- Closes one pole's arc chamber; carries solenoids and control board outside. Datum (mm): x from case back, y up from nose middle, z outward from pole middle.
- Edge: inside the case outline, x 5.2–70, y −46–58.4, clearing 5.6 rivet bosses at (10.5,43) (27.7,41.3) (56.4,±32.8) (30,−43.2) (9,−40.8).
- Pole side: 12-wide terminal cages, bar backs/screws at (41.6,±41.1) (15.6,53.4); bars 2 thick, 8 wide through the pocket walls; chute 20.8x9 at (29.6,26.5), to z 5.7; shaft (29.6,0), carrier back z 3.05; 2.5 pivot stub (29.6,−29), z 3.5 to 6.2.
- Outside: yokes, 1.8 holes at x 9 and 27.8, y ±11.75 and ±35.2, underside z 12.15; their coils, and the crank's hub on the shaft, reach down to z 8.2; board, 2.2 holes at (43,±38) (50.6,−14.6), underside z 10.1.
- Indicator pegs, 2.08: (64.5,±3.5). Leads: (55.2,±27.8) (23.8,45).
- Rail sliders, 21.2 wide, centred z −2, run behind x 5.2. The case's back wall, x 5.2–6.9, reaches z 3.8; behind the rail, y −19.7 to 18.2, it runs on outward past the part.
- 220 V, 63 A arcs; 100,000 yearly.

The part is a wall with work on both faces, so I mould it in flame-retardant PA6, pulled across the case.

- The plate is 1.6 mm thick, from z 6.4 to 8.0, and lies about 0.1 mm inside the case.
- Ribs run from it to z 0, the middle of the pole. They form half of each terminal pocket and of the slot that its bar passes, so no slides are needed. Others form the gas duct and the nest for the chute.
- A ring round the shaft stops 0.2 mm from the carrier's back and keeps it in its bearing. A 2.65 mm bore takes the pivot stub.
- Outside, 3.8 mm posts carry the yokes. Their 1.88 mm pegs press into the 1.8 mm holes. The board sits on 4.2 mm posts, with loose 1.95 mm pegs that only locate it.
- The back edge is thickened to form the floor of the slider channels.
- As drawn, the chamber is not closed: the 2.8 mm lead hole at (55.2,−27.8) opens into it below the front wall, and arc gas can pass to the control board. The hole must be filled with epoxy round the leads once they are threaded; silicone could foul the contacts.

CAD program (CadQuery, mm):

```python
"""Partition. x and y are the brief's; z = 0 is the middle of the case, so every z here is 2 more than in the brief."""

import math

import cadquery as cq

DRAFT, WALL, RIB = 0.5, 1.7, 1.5
NEUTRAL = 2
BACK_SEAM = 5.8
PARTITION, DECK = 8.4, 10  # its two faces
BOTTOM, TOP, END, STEP = -45.8, 59.2, 47.8, 60.2
STEP_FACE, FACE, SHOULDER = 32.4, 58.4, 60
NOSE, NOSE_EDGE, CROWN, CAP_WALL = 22.5, 67.3, 71.7, 1.6  # DIN 43880 nose, 45 high
RAIL_FLOOR, RAIL_LOW, RAIL = 5.2, -18.7, 35.2  # IEC 60715 hat rail, 35 x 7.5
RAIL_HIGH, BACK_WALL = RAIL_LOW + RAIL, 2
RIVETS = [(10.5, 43), (27.7, 41.3), (56.4, 32.8), (56.4, -32.8), (30, -43.2), (9, -40.8)]
BOSS = 5.6
GUIDE_W = 21.2
BAR_W = 9.2
BAR_T = 2
BAR_TONGUE = 8
BAR_END = 15.8
LOAD_END = 27
SCREW_L = 9.5
SCREW_HIGH = 2.6
BAR_DEPTH, POCKET = 16.8, 5
LIP = BAR_DEPTH - BAR_T - SCREW_L - SCREW_HIGH - 0.15  # case wall over the live screw heads; a test finger enters the screw hole in that wall by 1.75
SOURCE_1, SOURCE_2, LOAD = (FACE - BAR_DEPTH, 41.1, 1), (STEP_FACE - BAR_DEPTH, 53.4, 1), (FACE - BAR_DEPTH, -41.1, -1)
TERMINALS = (SOURCE_1, SOURCE_2, LOAD)
CAGE_W = 12
CAGE_T = 1.6
CAGE_OPEN = 7
AXIS = (SOURCE_1[0] + SOURCE_2[0] + BAR_T) / 2
BAR_GAP = SOURCE_1[0] - AXIS
HUB = 8
COLLAR = 10.8
PLATE = 1.8
BLADE_T = 2.5
TOGGLE_FOOT = 29
TRUNNION = 7
STUB = 2.5
CHUTE_V = 26.5
CHUTE_H = 9
CHUTE_L = 20.8
CHUTE_W = 9
CHEEK_T = 1.2
BEHIND, BEFORE = (AXIS + way * (BAR_GAP + BAR_T + 0.05 + RIB / 2) for way in (-1, 1))  # these walls back the bars
DUCT_WALL = [(BEHIND, 30), (BEHIND, -26), (25.3, -37), (25.3, -48)]
FRONT_WALL = [(BEFORE, 35), (BEFORE, -2), (51.5, -9.5), (51.5, -21.5), (60, -28.3)]
BEND = 3
ROOF = 40.5
PIVOT = 52
RED_PEGS = [(PIVOT + 12.5, v) for v in (-3.5, 3.5)]
CORE_Y = 18.4
CORE_X = 17.15
CORE_T = 6
YOKE_AT = 10
YOKE_FRONT = 3.5
YOKE_BACK = 4
COIL_L = 17.5
BOBBIN_T = 0.8
BOBBIN_L = COIL_L + 2 * BOBBIN_T
YOKE_PEG = 1.8
WRAP_T = 0.2
WINDOW_L = BOBBIN_L + 2 * WRAP_T + 0.2
YOKE_L = YOKE_FRONT + WINDOW_L + YOKE_BACK
YOKE_HOLES = [(u, v) for u in (-9.4, 9.4) for v in (YOKE_FRONT / 2, YOKE_L - YOKE_BACK / 2)]
YOKE_POSTS = [(CORE_Y + u, way * (YOKE_AT + v)) for u, v in YOKE_HOLES for way in (1, -1)]
TIGHT = 0.08  # of a plastic peg in its hole
BOARD_X, BOARD_T, BOARD_HOLE = 12.1, 1.6, 2.2
BOARD_TOP = BOARD_X + BOARD_T
BOARD_PEGS = [(43, 38), (43, -38), (50.6, -14.6)]
LEAD_WAYS = {"J1": (55.2, 27.8), "J2": (23.8, 45), "J3": (55.2, -27.8)}
FOOT = (AXIS, -TOGGLE_FOOT)


def inset(points, d):
    """Moves the sides of an anticlockwise polygon inward."""
    moved = []
    for a, b, c in zip(points[-1:] + points[:-1], points, points[1:] + points[:1]):
        before = (cq.Vector(*b) - cq.Vector(*a)).normalized()
        after = (cq.Vector(*c) - cq.Vector(*b)).normalized()
        way, scale = before + after, d / (1 + before.dot(after))
        moved.append((b[0] - way.y * scale, b[1] + way.x * scale))
    return moved


def drafted(points, start, end, draft=DRAFT):
    """A polygonal prism from one level to another, narrowing by the draft on the way."""
    narrow = inset(points, abs(end - start) * math.tan(math.radians(draft)))
    root = [cq.Vector(x, y, start) for x, y in points]
    tip = [cq.Vector(x, y, end) for x, y in narrow]
    sides = zip(root, root[1:] + root[:1], tip[1:] + tip[:1], tip)
    faces = [cq.Face.makeFromWires(cq.Wire.makePolygon(list(corners), close=True)) for corners in (root, tip, *sides)]
    return cq.Workplane(obj=cq.Solid.makeSolid(cq.Shell.makeShell(faces)))


def posts(points, d, start, end, draft=DRAFT):
    """Round posts or holes between two levels."""
    return cq.Workplane(origin=(0, 0, start)).pushPoints(points).circle(d / 2).extrude(end - start, taper=draft)


def pegs(points, d, start, end):
    """Round posts with a lead-in."""
    return posts(points, d, start, end, draft=0).faces(">Z").edges().chamfer(0.3)


def pad(u0, u1, v0, v1, start, end, draft=DRAFT):
    """A rectangular rib or slot between two levels."""
    (u0, u1), (v0, v1) = sorted((u0, u1)), sorted((v0, v1))
    return drafted([(u0, v0), (u1, v0), (u1, v1), (u0, v1)], start, end, draft)


def wall(points, start, end):
    """A drafted wall along a line of points, its bends rounded."""
    narrow = RIB / 2 - abs(end - start) * math.tan(math.radians(DRAFT))
    section = [(-RIB / 2, 0), (RIB / 2, 0), (narrow, end - start), (-narrow, end - start)]
    headings = [math.atan2(b[1] - a[1], b[0] - a[0]) for a, b in zip(points, points[1:])]
    turns = [b - a for a, b in zip(headings, headings[1:])] + [0]
    body, behind = cq.Workplane(), 0
    for a, b, heading, turn in zip(points, points[1:], headings, turns):
        along = cq.Vector(math.cos(heading), math.sin(heading), 0)
        left = cq.Vector(-math.sin(heading), math.cos(heading), 0)
        before = BEND * math.tan(abs(turn) / 2)
        leg = cq.Plane(cq.Vector(*a, start) + along * behind, left, along)
        body = body.union(cq.Workplane(leg).polyline(section).close().extrude(math.dist(a, b) - behind - before))
        if turn:
            side = math.copysign(1, turn)
            bend = cq.Plane(cq.Vector(*b, start) - along * before, left, along)
            body = body.union(
                cq.Workplane(bend).polyline(section).close()
                .revolve(math.degrees(abs(turn)), (side * BEND, 0), (side * BEND, side))
            )
        behind = before
    return body


def nose(inset, foot, start, end):
    """The nose, less an inset."""
    half, edge = NOSE - inset, NOSE_EDGE - 0.65 * inset
    section = (
        cq.Sketch()
        .arc((edge, -half), (CROWN - inset, 0), (edge, half))
        .segment((edge, half), (foot, half))
        .segment((foot, half), (foot, -half))
        .segment((foot, -half), (edge, -half))
        .assemble()
        .vertices(">X")
        .fillet(1 - inset / 3)
    )
    return cq.Workplane(origin=(0, 0, start)).placeSketch(section).extrude(end - start, taper=DRAFT)


def room():
    """The inside of the case, open toward the cap."""
    front = [(FACE - LIP, END - WALL), (FACE - LIP, 33.6), (SHOULDER - WALL, 31.5), (SHOULDER - WALL, NOSE + 0.1), (CROWN + 2, NOSE + 0.1)]
    back = RAIL_FLOOR + WALL
    return [(BACK_WALL, BOTTOM + WALL), (21, BOTTOM + WALL), (25.6, WALL - END), *[(u, -v) for u, v in front], *reversed(front),
            (STEP_FACE - LIP, END - WALL), (STEP_FACE - LIP, STEP - WALL), (20, STEP - WALL), (19, TOP - 1.3), (BACK_WALL, TOP - 1.3),
            (BACK_WALL, RAIL_HIGH + WALL), (back, RAIL_HIGH + WALL), (back, RAIL_LOW - 1), (BACK_WALL, RAIL_LOW - 3.3)]


def inside(back, front, start, end, draft=DRAFT):
    """What fits the room between two depths, clear of the rivets' bosses; the lowest two run into the bottom wall."""
    d = BOSS + 0.4
    low = [(u, v - BOSS) for u, v in RIVETS[-2:]]
    slots = cq.Workplane(origin=(0, 0, start)).pushPoints(low).slot2D(2 * BOSS + d, d, 90).extrude(end - start, taper=-draft)
    return (
        drafted(inset(room(), 0.15), start, end, draft)
        .intersect(pad(back, front, -70, 70, start, end, draft))
        .cut(posts(RIVETS[:-2], d, start, end, -draft))
        .cut(slots)
    )


def pole_ribs(floor, pole):
    """One side of a pole's chamber. Arc gas rises through the chutes, passes beside the long bar and leaves by a duct down the back;
    the roof keeps it from the leads above, and the front wall from handle and flags."""
    way = 1 if floor > pole else -1
    walls = wall([(BEHIND, 5), *DUCT_WALL[1:]], floor, pole)
    walls = walls.union(pad(BEHIND - RIB / 2, BEHIND + RIB / 2, 0, DUCT_WALL[0][1], floor, pole))
    walls = walls.union(wall(FRONT_WALL, floor, pole))
    walls = walls.union(pad(0, AXIS + 2.5, ROOF, ROOF + RIB, floor, pole))
    for bar, screw, out in TERMINALS:
        rear, inner = bar - CAGE_OPEN - CAGE_T - 0.2, screw - out * POCKET
        walls = walls.union(pad(rear - RIB, bar + BAR_DEPTH, inner, inner - out * RIB, floor, pole))
        walls = walls.union(pad(rear - RIB, rear, inner - out * RIB, screw + out * (POCKET + 1), floor, pole))
    for back, face in ((BEHIND, AXIS - BAR_GAP), (BEFORE, AXIS + BAR_GAP)):  # the bars' ends stand on ledges
        walls = walls.union(pad(back, face, BAR_END - 0.1, BAR_END - 0.1 - RIB, floor, pole))
    walls = walls.union(pad(LOAD[0] - 2, LOAD[0] + 1.2, 0.1 - LOAD_END, 0.1 - LOAD_END + RIB, floor, pole))
    ribs = walls.intersect(inside(RAIL_FLOOR + WALL + 0.1, SHOULDER, floor, pole))

    for bar, screw, out in TERMINALS:
        for v in (screw - 3, screw + 3):  # they take the screwdriver's torque
            ribs = ribs.union(pad(bar - CAGE_OPEN - 1, bar + SCREW_L + 2, v - 0.6, v + 0.6, floor, pole + way * (CAGE_W / 2 + 0.15)))

    top = pole + way * (BAR_W / 2 + 0.1)
    u, v = CHUTE_L / 2 + 0.1, CHUTE_H / 2 + 0.1
    nest = (
        pad(BEHIND, BEFORE, CHUTE_V - CHUTE_H / 2, CHUTE_V - CHUTE_H / 2 - 1.2, floor, top)
        .union(pad(AXIS - u - 1.1, AXIS + u + 1.1, CHUTE_V - v - 1.1, CHUTE_V + v + 1.1, floor, top))
        .cut(pad(AXIS - u, AXIS + u, CHUTE_V - v, CHUTE_V + v, floor, top, -DRAFT))
    )
    divider = pad(AXIS - CHUTE_L / 2 - 0.5, AXIS + CHUTE_L / 2 + 0.5, CHUTE_V - 0.6, CHUTE_V + 0.6,
                  floor, pole + way * (CHUTE_W / 2 + CHEEK_T + 0.1))
    top = pole + way * (TRUNNION / 2 + 0.2)
    foot = posts([FOOT], STUB + 2.8, floor, top).cut(posts([FOOT], STUB + 0.15, floor, top, -DRAFT))
    return ribs.union(nest).union(divider).union(foot)


def pole_openings(body, pole, way):
    """Cuts the ways of the bars and of a lead from the seam."""
    for bar, screw, out in TERMINALS:
        rib = screw - out * POCKET
        body = body.cut(pad(bar - 0.1, bar + BAR_T + 0.1, rib + out, rib - out * (RIB + 1), pole, pole + way * (BAR_TONGUE / 2 + 0.1)))
    bar, lead = SOURCE_2[0], LEAD_WAYS["J1"][1]
    body = body.cut(pad(bar - 0.1, bar + BAR_T + 0.1, ROOF - 1, ROOF + RIB + 1, pole, pole + way * (BAR_W / 2 + 0.1)))
    return body.cut(pad(BEFORE - 1, BEFORE + 1, lead - 2, lead + 2, pole, pole + way * 2))  # the bar shuts this way for its lead


partition = inside(RAIL_FLOOR, SHOULDER, PARTITION, DECK).union(nose(CAP_WALL + 0.1, SHOULDER - 1, PARTITION, DECK))
# floors of the slider channels
partition = partition.union(inside(RAIL_FLOOR, RAIL_FLOOR + WALL, PARTITION, BACK_SEAM + 0.05, draft=0))
partition = partition.union(inside(RAIL_FLOOR, RAIL_FLOOR + WALL, DECK, GUIDE_W / 2 + 1, draft=0))
partition = partition.union(pole_openings(pole_ribs(PARTITION, NEUTRAL), NEUTRAL, 1))
partition = (
    partition
    .union(posts([(AXIS, 0)], COLLAR, PARTITION, NEUTRAL + BLADE_T / 2 + PLATE + 0.2))  # keeps the carrier in its bearing
    .union(posts(YOKE_POSTS, 3.8, DECK, CORE_X - CORE_T / 2))
    .union(pegs(YOKE_POSTS, YOKE_PEG + TIGHT, CORE_X - CORE_T / 2, CORE_X))
    .union(posts(BOARD_PEGS, 4.2, DECK, BOARD_X))
    .union(pegs(BOARD_PEGS, BOARD_HOLE - 0.25, BOARD_X, BOARD_TOP - 0.1))
    .cut(posts([(AXIS, 0)], HUB + 0.15, DECK, NEUTRAL, -DRAFT))
    .cut(posts(RED_PEGS, 2, PARTITION, DECK, 0))
    .cut(posts(list(LEAD_WAYS.values()), 2.8, PARTITION, DECK, 0))
)

result = partition
```
